Job: close the adjuster end of a two-cylinder swivel module, hold its two end stops, and join each air gallery to the cylinder beside it.

Datum is the middle of the housing's end face, x outward. Cylinders, 25 mm: y = ±20.5, z = 0. Galleries, 3.2 mm: y = ±22.8, z = 17.6. Each gallery is sealed by an O-ring 4.5 x 1 in the cover; the cylinders' O-rings lie in the housing. The housing's section is 79 mm (y) x 46 mm (z), with 2.5 mm chamfers on the +y side; the -y side slopes back by 20° above and below a 15 mm upright strip. Slots for 4 mm switches run out at its end at y = ±36.5, z = ±9, and must stay open. Each stop is a sleeve on its cylinder's axis with a 23 x 3 mm head, whose front stands 1.07 mm inside the housing. It is threaded M18x1 from 5.1 to 9.4 mm behind that front and must move 0.65 mm either way. An O-ring 16 x 1.5 seals it under a lock nut on the outer face.

The nut pulls each sleeve outward with 7 kN, and braking adds 1.54 kN. Air is at 6 bar. Screws M5 at y = ±30, z = ±17; dowels 3 mm at y = ±10, z = -17. Thickness up to 14 mm; 1,500 a year.

The thread load decides the section. As set, all 4.3 mm of the sleeve's thread engage, and with the thread three quarters filled, 8,540 N / (π x 18 x 4.3 x 0.75) gives about 47 MPa in shear. 6061-T6 carries that, so the cover needs no steel inserts. It is milled from flat bar, 11 mm thick, and anodised.

A 25 mm recess, 2.7 mm deep, takes the sleeve's head. Its floor is 0.77 mm behind the head as set, which allows the 0.65 mm of adjustment and then stops it. On the outer face a 19 mm seat, 2 mm deep, holds the O-ring.

The air link is an undercut. A 16 mm slot cutter, 2 mm thick, enters from the head's recess and moves 10.2 mm toward the gallery, where a 2.4 mm hole meets it. The recess leaves room for a neck of 4.6 mm at most, so the cutter has one of 4 mm. That needs no cross drilling and no plug.

The part in CadQuery (millimetres):

```python
"""Adjuster cover. Carries both stop sleeves, and joins each gallery to the chamber beside it."""

import math
import cadquery as cq

POINT = 140  # point angle of the drills
BREAK = 0.3  # broken edge, least lead-in
LEAD = 0.5  # the full width of an air way ends this far short of the undercut's floor
WIDTH = 79
HEIGHT = 46
BAND = 15  # upright strip of the sloped side
SLOPE = 20
SLOPE_ROUND = 3
FLAT_CHAMFER = 2.5
SLOT_Y = 36.5
SLOT_Z = 9
BORE_Y = 20.5
GALLERY_Y = 22.8
GALLERY_Z = 17.6
COVER_T, COVER_INSET = 11, 0.2
NOTCH_W, NOTCH_ROUND = 5, 0.8
SCREW_PITCH = (60, 34)
SCREW_CLEAR, SCREW_SEAT = 5.5, (9, 5.3)
DOWEL_Y = 10
DOWEL_Z = -17
DOWEL_SLIP = (3.03, 4)
DOWEL_DRILL, UNDER_REAMER = 2.8, 0.6
GALLERY_RING_SEAT = (6.6, 0.75)
WAY_D = 2.4  # short air ways from the inner face
HEAD_ROOM = (25, 2.7)  # for the head of a stop sleeve; its floor ends the adjustment 0.77 mm outward of the sleeve's set place
LINK_D, LINK_W, LINK_DEPTH, LINK_OFFSET, LINK_WAY = 16, 2, 4, 10.2, (22.5, 17.5)  # undercut from the head room to the gallery
SLEEVE_RING_SEAT = (19, 2)
SLEEVE_M = 18


def cone_height(d, angle=POINT):
    return d / 2 / math.tan(math.radians(angle / 2))


def hole(*steps):
    """A stepped hole that goes along +x from x = 0; each step is (across, deep)."""
    outline, x = [(0, 0)], 0
    for d, depth in steps:
        outline += [(x, d / 2), (depth, d / 2)]
        x = depth
    outline.append((x + cone_height(d), 0))
    return cq.Workplane("XY").polyline(outline).close().revolve(360, (0, 0, 0), (1, 0, 0))


def dowel_hole(reamed):
    return hole(reamed, (DOWEL_DRILL, reamed[1] + UNDER_REAMER))


def body(inset, length):
    """Across the module, in y and z: one side slopes, the other is flat."""
    y, z = WIDTH / 2 - inset, HEIGHT / 2 - inset
    shoulder = -y + (z - BAND / 2) * math.tan(math.radians(SLOPE))
    return (
        cq.Workplane("YZ")
        .polyline([(y, z - FLAT_CHAMFER), (y - FLAT_CHAMFER, z), (shoulder, z), (-y, BAND / 2), (-y, -BAND / 2),
                   (shoulder, -z), (y - FLAT_CHAMFER, -z), (y, FLAT_CHAMFER - z)])
        .close()
        .extrude(length)
        .edges("|X")
        .filter(lambda e: abs(e.Center().y - shoulder) < 0.01)
        .fillet(SLOPE_ROUND)
    )


def is_notch_lip(edge):
    c = edge.Center()
    return abs(abs(abs(c.z) - SLOT_Z) - NOTCH_W / 2) < 0.01 and abs(c.y) > SLOT_Y + 0.1


SIDES = (-1, 1)
BORES = [(s * BORE_Y, 0) for s in SIDES]
GALLERIES = [(s * GALLERY_Y, GALLERY_Z) for s in SIDES]
DOWELS = [(s * DOWEL_Y, DOWEL_Z) for s in SIDES]
LINKS = [(s * BORE_Y, LINK_OFFSET) for s in SIDES]
LINK_WAYS = [(s * LINK_WAY[0], LINK_WAY[1]) for s in SIDES]

INNER = cq.Workplane("YZ")
OUTER = cq.Workplane("YZ", origin=(COVER_T, 0, 0))


def cover_blank():
    """Outline, screw holes and dowel holes. Origin in the middle of the inner face; the outer face lies along +x."""
    # The notches let the switches slide into their slots.
    blank = (
        body(COVER_INSET, COVER_T)
        .copyWorkplane(INNER)
        .rarray(2 * (SLOT_Y + NOTCH_W), 2 * SLOT_Z, 2, 2)
        .slot2D(3 * NOTCH_W, NOTCH_W)
        .cutThruAll()
        .edges("|X")
        .filter(is_notch_lip)
        .fillet(NOTCH_ROUND)
    )
    blank = (
        blank.faces(">X").edges().chamfer(BREAK)
        .copyWorkplane(OUTER)
        .rarray(*SCREW_PITCH, 2, 2)
        .cboreHole(SCREW_CLEAR, *SCREW_SEAT)
    )
    for y, z in DOWELS:
        blank = blank.cut(dowel_hole(DOWEL_SLIP).translate((0, y, z)))
    return blank


cover = (
    cover_blank()
    .copyWorkplane(OUTER)
    .pushPoints(BORES)
    .cboreHole(SLEEVE_M, *SLEEVE_RING_SEAT)
    .copyWorkplane(INNER)
    .pushPoints(BORES)
    .circle(HEAD_ROOM[0] / 2)
    .cutBlind(HEAD_ROOM[1])
    .copyWorkplane(INNER)
    .pushPoints(GALLERIES)
    .circle(GALLERY_RING_SEAT[0] / 2)
    .cutBlind(GALLERY_RING_SEAT[1])
)
for y, z in LINK_WAYS:
    cover = cover.cut(hole((WAY_D, LINK_DEPTH - LEAD)).translate((0, y, z)))
cover = (
    cover.copyWorkplane(cq.Workplane("YZ", origin=(LINK_DEPTH, 0, 0)))
    .pushPoints([(y, z / 2) for y, z in LINKS])
    .slot2D(LINK_OFFSET + LINK_D, LINK_D, 90)
    .cutBlind(-LINK_W)
)

result = cover
```
